- Closes the lower end of a spring balancer on a robot arm and takes the thrust of its springs, which varies between 10.4 and 19 kN as the arm leans.
- Datum: the barrel's end face. Barrel 273 outside, bored 249 for the first 7 mm, with twelve M6 threads on a 260.5 circle.
- Two nested springs press on the cover: one 200 inside, the other 194 outside and 160 inside. Both must stay centred.
- A tube 152 outside, with a seat bored 143 and 17 deep, guides the inner spring and is carried here.
- A bronze bush, 56 across and 70 long, guides the rod. It enters from outside; its flange is 86 across, with four M6 screws on a 72 circle. It takes grease 12 mm below the cover's outer face.
- The barrel must breathe as the rod moves. Dust and splashes.
- 300 a year.

Barrel, springs, guide tube and bush share one axis, so the cover is turned from a sawn C45 blank and its holes are drilled in a jig.

The plate is 273 across and 26 thick, which also leaves depth for a grease nipple's thread in the rim. Twelve M6 screws share the thrust, 19,000 / 12 = 1.6 kN each. The springs never press with less than 10.4 kN, so whoever undoes these screws outside a press can be struck as the cover is driven down the rod. Nothing in the cover's plain shape would warn of this, so its outer face is stamped "LOADED SPRINGS" and, on a second line, "OPEN ONLY IN A PRESS", in letters 6 mm high and 0.5 mm deep, between the bush's flange and the twelve screws. The barrel passes the same thrust on to the twelve M6 screws of the head at its other end, so the same stamp is asked of the head's designer.

Inside, the diameters step down. A spigot of 248.8 mm centres the cover in the barrel. A step of 196 mm fits inside the outer spring and carries the end of the inner one. A stub of 143.1 mm is pressed into the guide tube, which then keeps the inner spring from buckling.

The 56 mm bore takes the bush. Grease reaches it through a radial hole 12 mm under the outer face. A threaded breather port sits 51 mm from the axis, clear of the bush's flange, and opens inside the guide tube.

The model, in build123d:

```python
"""Balancer cover. The barrel's end face is z = 0; the cover's outer face looks up here, and down on the robot."""

import math
from collections import namedtuple
from functools import cache
from build123d import *

def polar(r, angle, centre=(0, 0)):
    return centre[0] + r * math.cos(math.radians(angle)), centre[1] + r * math.sin(math.radians(angle))


def bolt_circle(d, count, first=0, centre=(0, 0)):
    return tuple(polar(d / 2, first + 360 * k / count, centre) for k in range(count))


DRAFT = 1.5
STOCK = 4
LEAD_IN = 1
PITCH = {3: 0.5, 4: 0.7, 5: 0.8, 6: 1, 8: 1.25, 10: 1.5, 12: 1.75, 16: 2}
CLEARANCE = {3: 3.4, 4: 4.5, 5: 5.5, 6: 6.6, 8: 9, 10: 11, 12: 13.5, 16: 17.5}
COUNTERBORE = {5: 10, 6: 11, 8: 15, 10: 18, 12: 20, 16: 26}
DRILL_POINT, CUTTER = 118, 20
SNUG = 0.02
PRESS = 0.05
RIM_BREAK, RIM_TIP = 1, 1.5  # the chamfer round a faced boss, wide enough for the casting's scatter, and how deep its cutter's point runs
DOWEL_FLOAT = 1  # each way along the slot that takes a reducer's dowel
SEAL_LEAD = (2.5, 5)  # rise and length of the cone that opens a seal's lip, to DIN 3760
Flange = namedtuple("Flange", "d thick holes screw")
BARREL_D = 273
BARREL_BORE = 248
BOTTOM_COVER = 26
COVER_SPIGOT = 6
SPIGOT_D = 248.8
BARREL_HOLES = bolt_circle((BARREL_D + BARREL_BORE) / 2, 12, 15)
SEAT_STEPS = [(196, 4), (156, 35)]  # diameter and height of the steps on the seat at the springs' other end; the cover has only the first
GUIDE_STUB = (143, 16)
GUIDE_BUSH = (56, 70)
BUSH_FLANGE = Flange(86, 10, bolt_circle(72, 4, 45), 6)
GREASE_WAY = 12
BREATHER = (0, 51)
WARNING = (("LOADED SPRINGS", -70), ("OPEN ONLY IN A PRESS", -82))  # stamped on the outer face, between the bush's flange and the screws: each line and its y
LETTER_HIGH, LETTER_DEEP, CAPITAL = 6, 0.5, 0.716  # the last is a capital's height as a share of the font's size
Spring = namedtuple("Spring", "wire outer coils free step hand")
INNER_SPRING = Spring(17, 194, 15.5, 1135, SEAT_STEPS[0][1], "left")


def belt_normal(a, ra, b, rb):
    """The way that the straight run from one round to the next looks."""
    return math.degrees(math.atan2(b[1] - a[1], b[0] - a[0]) - math.acos(max(-1, min(1, round((ra - rb) / math.dist(a, b), 12)))))


def outline(rounds, inset=0.0):
    """The line that a belt takes about the rounds."""
    circles = []
    for k, item in enumerate(rounds):
        if not isinstance(item, tuple):
            (xa, ya, ra), (xb, yb, rb) = rounds[k - 1], rounds[(k + 1) % len(rounds)]
            span = math.dist((xa, ya), (xb, yb))
            turn = math.acos(((ra + item) ** 2 + span ** 2 - (rb + item) ** 2) / (2 * (ra + item) * span))
            item = (*polar(ra + item, math.degrees(math.atan2(yb - ya, xb - xa) - turn), (xa, ya)), -item)
        circles.append((item[:2], item[2] - inset))
    pairs = list(zip(circles, circles[1:] + circles[:1]))
    normals = [belt_normal(*a, *b) for a, b in pairs]
    edges = []
    for k, ((a, ra), (b, rb)) in enumerate(pairs):
        swing = (normals[k] - normals[k - 1]) % 360 - 360 * (ra < 0)
        edges.append(Edge.make_three_point_arc(*(polar(ra, normals[k - 1] + swing * share, a) for share in (0, 0.5, 1))))
        if math.dist(start := polar(ra, normals[k], a), end := polar(rb, normals[k], b)) > 1e-3:
            edges.append(Edge.make_line(start, end))
    return Wire(edges)


def slab(rounds, z0, z1, edge=0, on=Plane.XY, draft=DRAFT, inset=0.0):
    """A drafted plate, widest at z0, its far edge rounded."""
    wires = [on.offset(z) * outline(rounds, inset + abs(z - z0) * math.tan(math.radians(draft))) for z in (z0, z1)]
    plate = Solid.make_loft(wires, ruled=True)
    far = plate.faces().filter_by(on).sort_by(Axis(on.origin, on.z_dir * (z1 - z0)))[-1]
    return plate.fillet(edge, far.edges()) if edge else plate


def revolved(points, on=Plane.XY):
    with BuildPart() as ring:
        with BuildSketch(Plane.XZ):
            Polygon(*(p for k, p in enumerate(points) if math.dist(p, points[k - 1]) > 1e-6), align=None)
        revolve(axis=Axis.Z)
    return ring.part if on is Plane.XY else on * ring.part


def facing(at, z, way=1, on=Plane.XY):
    """The plane of a face at height z that looks up (1) or down (-1)."""
    return Plane(on.from_local_coords((*at, z)), x_dir=on.x_dir, z_dir=on.z_dir * way)


def radial(r, angle, z, tilt=0):
    """The plane of a spot on a rim; tilt turns it upward."""
    out, up = polar(1, tilt)
    return Plane((*polar(r, angle), z), x_dir=(*polar(1, angle + 90), 0), z_dir=(*polar(out, angle), up))


Faced = namedtuple("Faced", "name on d inner rim", defaults=[0, 0])  # rim: the diameter of the cast boss, whose edge is chamfered
Flat = namedtuple("Flat", "name on wide high")
Broken = namedtuple("Broken", "name on long")  # a chamfer on the edge along the plane's y, with the metal toward -x
Notched = namedtuple("Notched", "name on wide long")  # a flat that a cutter's side makes, reaching in from the plane's +x
Bored = namedtuple("Bored", "name on d depth cored top lead", defaults=[0, 0, LEAD_IN])
Slotted = namedtuple("Slotted", "name on d depth")  # for a dowel of that diameter, along the plane's x
Drilled = namedtuple("Drilled", "name on points d depth mouth", defaults=[0])
Sunk = namedtuple("Sunk", "name on points d depth mouth", defaults=[0])
Reamed = namedtuple("Reamed", "name on points d depth mouth", defaults=[0])
Tapped = namedtuple("Tapped", "name on points d depth fine mouth", defaults=[0, 0])


def pilot(holes):
    """Diameter and full depth of the drill that a hole starts with."""
    if isinstance(holes, Tapped):
        pitch = holes.fine or PITCH[holes.d]
        return round(holes.d - pitch + 0.01, 1), holes.depth + math.ceil(3 * pitch)
    return (holes.d - 0.15, holes.depth) if isinstance(holes, Reamed) else (holes.d, holes.depth)


def drill_tip(d):
    return d / 2 / math.tan(math.radians(DRILL_POINT / 2))


def flat_bottomed(holes):
    return isinstance(holes, Sunk) or pilot(holes)[0] > 25


def slot_outline(slot):
    return [(way * DOWEL_FLOAT, 0, (slot.d + SNUG) / 2) for way in (-1, 1)]


def chips(feature):
    """What a feature takes out of the piece."""
    if isinstance(feature, Flat):
        return [feature.on * Solid.make_box(feature.wide, feature.high, STOCK + 1, Plane((-feature.wide / 2, -feature.high / 2, 0)))]
    if isinstance(feature, Broken):
        wedge = Wire.make_polygon([(x - RIM_BREAK, -feature.long / 2, z) for x, z in ((-1, 1), (RIM_TIP, -RIM_TIP), (2 * RIM_TIP + 1, 1))])
        return [feature.on * Solid.extrude(Face(wedge), (0, feature.long, 0))]
    if isinstance(feature, Notched):
        return [feature.on * slab([(way * feature.long / 2, CUTTER / 2, CUTTER / 2) for way in (-1, 1)], -feature.wide / 2, feature.wide, on=Plane.YZ, draft=0)]
    if isinstance(feature, Slotted):
        return [feature.on * Solid.extrude(Pos(0, 0, 1) * Face(outline(slot_outline(feature))), (0, 0, -1 - feature.depth))]
    r = feature.d / 2
    if isinstance(feature, Faced):
        broken = [(feature.rim / 2 - RIM_BREAK + k * RIM_TIP, -deep) for k, deep in enumerate((0, RIM_TIP, 0)) if feature.rim]
        return [revolved([(feature.inner / 2, 0), *broken, (r, 0), (r, STOCK + 1), (feature.inner / 2, STOCK + 1)], feature.on)]
    if isinstance(feature, Bored):
        return [revolved([(0, 0.5 - feature.top), (r + feature.lead + 0.5, 0.5 - feature.top), (r, -feature.top - feature.lead), (r, -feature.depth), (0, -feature.depth)], feature.on)]
    d, deep = pilot(feature)
    point = [(0, -deep)] if flat_bottomed(feature) else [(web, -deep - drill_tip(d - 0.1)) for web in (0.05, 0)]
    mouth = [(r + feature.mouth + 1, 1), (r, -feature.mouth)] if feature.mouth else [(r, 1)]
    hole = revolved([(0, 1), *mouth, (r, -feature.depth), (d / 2, -feature.depth), (d / 2, -deep), *point])
    return [feature.on * (Pos(at) * hole) for at in feature.points]


Turned = namedtuple("Turned", "start outside inside edge threads holes roots leads", defaults=[(), 0.5, (), (), {}, ()])


def contour(start, steps, edge, way, leads=()):
    """The (radius, z) corners of an outside (1) or inside (-1) row of steps, each standing edge chamfered."""
    points = []
    for k, (d, end) in enumerate(steps):
        for z, other, along in ((steps[k - 1][1] if k else start, k - 1, 1), (end, k + 1, -1)):
            rise = way * (d - steps[other][0]) / 2 if 0 <= other < len(steps) else math.inf
            c, long = SEAL_LEAD if z in leads else [min(edge, rise)] * 2
            points += [(d / 2 - way * c, z), (d / 2, z + along * long)][::along] if rise > 0.1 and d else [(d / 2, z)]
    return [p for k, p in enumerate(points) if not k or math.dist(p, points[k - 1]) > 1e-6]


def turned(sizes):
    inside = contour(sizes.start, sizes.inside, sizes.edge, -1) or [(0, sizes.start), (0, sizes.outside[-1][1])]
    with BuildPart() as piece:
        with BuildSketch(Plane.XZ) as half:
            Polygon(*contour(sizes.start, sizes.outside, sizes.edge, 1, sizes.leads), *inside[::-1], align=None)
            for (d, z), (next_d, _) in zip(sizes.outside, sizes.outside[1:]):
                if z in sizes.roots:
                    fillet(half.vertices().sort_by_distance((min(d, next_d) / 2, z, 0))[0], sizes.roots[z])
        revolve(axis=Axis.Z)
        for holes in sizes.holes:
            add(chips(holes), mode=Mode.SUBTRACT)
    return piece.part


def screw_holes(on, points, d, through, sunk=0, mouth=0):
    return [Drilled("screw holes", on, points, CLEARANCE[d], through + 1)] + [Sunk("counterbores", on, points, COUNTERBORE[d], sunk, mouth)] * bool(sunk)


CENTRE = ((0, 0),)


def port(name, on, deep, d=5):
    """An M10x1 thread for a nipple, plug or breather, and the way behind it."""
    return [Tapped(name, on, CENTRE, 10, 9, 1), Drilled(f"{name} way", on, CENTRE, d, deep)]


GUIDE_FOOT = -COVER_SPIGOT - INNER_SPRING.step
COVER_NIPPLE, COVER_VENT = radial(BARREL_D / 2, 0, BOTTOM_COVER - GREASE_WAY), facing(BREATHER, BOTTOM_COVER)
BALANCER_COVER = Turned(GUIDE_FOOT - GUIDE_STUB[1], [(GUIDE_STUB[0] + 2 * PRESS, GUIDE_FOOT), (SEAT_STEPS[0][0], -COVER_SPIGOT), (SPIGOT_D, 0), (BARREL_D, BOTTOM_COVER)], [(GUIDE_BUSH[0], BOTTOM_COVER)], 1, (),
                        [*screw_holes(facing((0, 0), BOTTOM_COVER), BARREL_HOLES, 6, BOTTOM_COVER), *port("breather", COVER_VENT, BOTTOM_COVER - GUIDE_FOOT + GUIDE_STUB[1] + 1),
                         *port("grease", COVER_NIPPLE, (BARREL_D - GUIDE_BUSH[0]) / 2 + 1, 9), Tapped("bush screws", facing((0, 0), BOTTOM_COVER), BUSH_FLANGE.holes, BUSH_FLANGE.screw, 12)])


@cache
def make_balancer_cover():
    with BuildPart() as cover:
        add(turned(BALANCER_COVER))
        with BuildSketch(facing((0, 0), BOTTOM_COVER)):
            for line, y in WARNING:
                with Locations((0, y)):
                    Text(line, LETTER_HIGH / CAPITAL)
        extrude(amount=-LETTER_DEEP, mode=Mode.SUBTRACT)
    return cover.part


result = make_balancer_cover()
```
